A tilt drive slides into a sensor head as one unit. This part closes the motor's inner end and carries the angle encoder and the holding brake.

Distances run inward from the end face of the motor housing.
- Housing: 149 mm outside, 132.1 mm stator bore. The windings end 5 mm inside it.
- The whole drive must pass a 150 mm bore.
- Shaft: up to 56 mm across near the encoder.
- Encoder ring: 50 x 90 x 10 mm, seat at 5 mm, central to the shaft, held by three M3 on 80 mm.
- Brake: flange 128 x 6 mm, seat at 19 mm, four M4 on 118 mm, 16 N m.
- The motor's lead leaves near radius 60 mm, the encoder's near 45 mm, both with plugs already fitted.
- Closed head, -30 to 55 °C. 120 a year.

The encoder must run true to the motor, so its seat and the cap's pilot are the fits that matter. I turn the cap from 6061 tube. The pilot is 132.06 mm across and 3 mm long, which stops 2 mm short of the windings.

A web 5 mm thick carries the encoder in a 90.04 mm pocket. The pocket is 14 mm deep for a 10 mm ring, so 4 mm stay free before the brake. The hole in the web is 64 mm and clears the shaft by 4 mm all round.

The flange is 149 mm across and 8 mm thick, with six M4 screws on 141 mm. Behind it the body steps down to the brake's 128 mm, which leaves room for those screw heads. At 16 N m each brake screw takes about 70 N.

Two ways for the leads, 14 and 8 mm wide, are milled open to the rim, so a lead drops in with its plug on. The encoder's slot leaves 2 mm of its seat.

The part in CadQuery (millimetres):

```python
"""Tilt cap. The end face of the motor housing lies at z = -70, and inward is toward -z."""

import math
import cadquery as cq


class Bolts:
    """Screws on a circle."""

    def __init__(self, circle, count, m, length, start):
        self.circle, self.count, self.m, self.length, self.start = circle, count, m, length, start


FIT = 0.04
BOND = 0.1
EDGE = 0.5
PITCH = {3: 0.5, 4: 0.7, 5: 0.8, 6: 1, 8: 1.25, 10: 0.75, 12: 1.5, 16: 1.5, 20: 1.5, 25: 1.5}      # M10: fine; M12 and over: gland threads, EN 60423
CLEARANCE = {3: 3.4, 4: 4.5, 5: 5.5, 6: 6.6, 8: 9, 12: 13.5}
DRILL_POINT = 140
LEAD_NOTCH, LEAD_SLOT, LEAD_FLOOR = 14, 8, 2      # widths of the ways for a motor's and an encoder's lead, and what the second leaves of the encoder's seat
TILT_BODY = 150
TILT_BODY_END = -70
TILT_MOTOR_OUTER = 132
TILT_ENCODER_BORE, TILT_ENCODER_OUTER = 50, 90
TILT_WEB, TILT_CAP_END, TILT_CAP_FLANGE = -75, -89, 8
BRAKE_FLANGE = (128, 6)
TILT_CAP_BOLTS = Bolts(141, 6, 4, 16, 0)
TILT_ENCODER_BOLTS = Bolts(80, 3, 3, 16, 30)
BRAKE_BOLTS = Bolts(118, 4, 4, 16, 45)
CAP_PILOT = 3


def circle(bolts, z):
    """The places of the screws, on a workplane at z."""
    return cq.Workplane("XY", origin=(0, 0, z)).polarArray(bolts.circle / 2, bolts.start, 360, bolts.count)


def tap(bolts, z, grip):
    """Blind threads for screws that go in by grip."""
    pitch = PITCH[bolts.m]
    thread = round(grip + 1.6 * pitch, 1)
    core = round(bolts.m - pitch, 1) / 2
    depth = thread + 2 * pitch
    point = core / math.tan(math.radians(DRILL_POINT / 2))
    hole = (
        cq.Workplane("XZ")
        .polyline([(0, 0), (bolts.m / 2, 0), (bolts.m / 2, thread), (core, thread), (core, depth), (0, depth + point)])
        .close()
        .revolve(360, (0, 0), (0, 1))
        .val()
    )
    return circle(bolts, z).eachpoint(lambda place: hole.moved(place), useLocalCoordinates=True)


def lead_way(inner, width, end, depth):
    """A way for a lead, open to the rim, so that the lead lies in it with its plug on."""
    return (
        cq.Workplane("XY")
        .box(width, 40, depth, centered=(True, True, False))
        .edges("|Z").fillet(width / 2 - 0.5)
        .translate((0, inner + 20, end))
    )


brake_r = BRAKE_FLANGE[0] / 2
rim_r = (TILT_BODY - 1) / 2
pilot_r = (TILT_MOTOR_OUTER + BOND - FIT) / 2
pilot_bore_r = (TILT_MOTOR_OUTER - 6) / 2
web_r = (TILT_ENCODER_BORE + 14) / 2
seat_r = (TILT_ENCODER_OUTER + FIT) / 2
flange_z = TILT_BODY_END - TILT_CAP_FLANGE
pilot_z = TILT_BODY_END + CAP_PILOT

# (radius, z) up the outside and down the inside, with the square edges broken
cap = (
    cq.Workplane("XZ")
    .polyline([
        (brake_r - EDGE, TILT_CAP_END), (brake_r, TILT_CAP_END + EDGE),
        (brake_r, flange_z),
        (rim_r - EDGE, flange_z), (rim_r, flange_z + EDGE),
        (rim_r, TILT_BODY_END - EDGE), (rim_r - EDGE, TILT_BODY_END),
        (pilot_r, TILT_BODY_END),
        (pilot_r, pilot_z - EDGE), (pilot_r - EDGE, pilot_z),
        (pilot_bore_r + EDGE, pilot_z), (pilot_bore_r, pilot_z - EDGE),
        (pilot_bore_r, TILT_BODY_END),
        (web_r + EDGE, TILT_BODY_END), (web_r, TILT_BODY_END - EDGE),
        (web_r, TILT_WEB + EDGE), (web_r + EDGE, TILT_WEB),
        (seat_r, TILT_WEB),
        (seat_r, TILT_CAP_END + EDGE), (seat_r + EDGE, TILT_CAP_END),
    ])
    .close()
    .revolve(360, (0, 0), (0, 1))
)

cap = cap.cut(circle(TILT_CAP_BOLTS, flange_z).circle(CLEARANCE[TILT_CAP_BOLTS.m] / 2).extrude(TILT_CAP_FLANGE))
cap = cap.cut(circle(TILT_ENCODER_BOLTS, TILT_WEB).circle(TILT_ENCODER_BOLTS.m / 2).extrude(TILT_BODY_END - TILT_WEB))
cap = cap.cut(tap(BRAKE_BOLTS, TILT_CAP_END, BRAKE_BOLTS.length - BRAKE_FLANGE[1]))

# a notch for the motor's lead and a slot for the encoder's
cap = cap.cut(lead_way(TILT_MOTOR_OUTER / 2 - 10, LEAD_NOTCH, TILT_CAP_END, 40))
cap = cap.cut(lead_way(TILT_ENCODER_OUTER / 2 - 5, LEAD_SLOT, TILT_CAP_END, TILT_WEB - TILT_CAP_END - LEAD_FLOOR))

result = cap
```
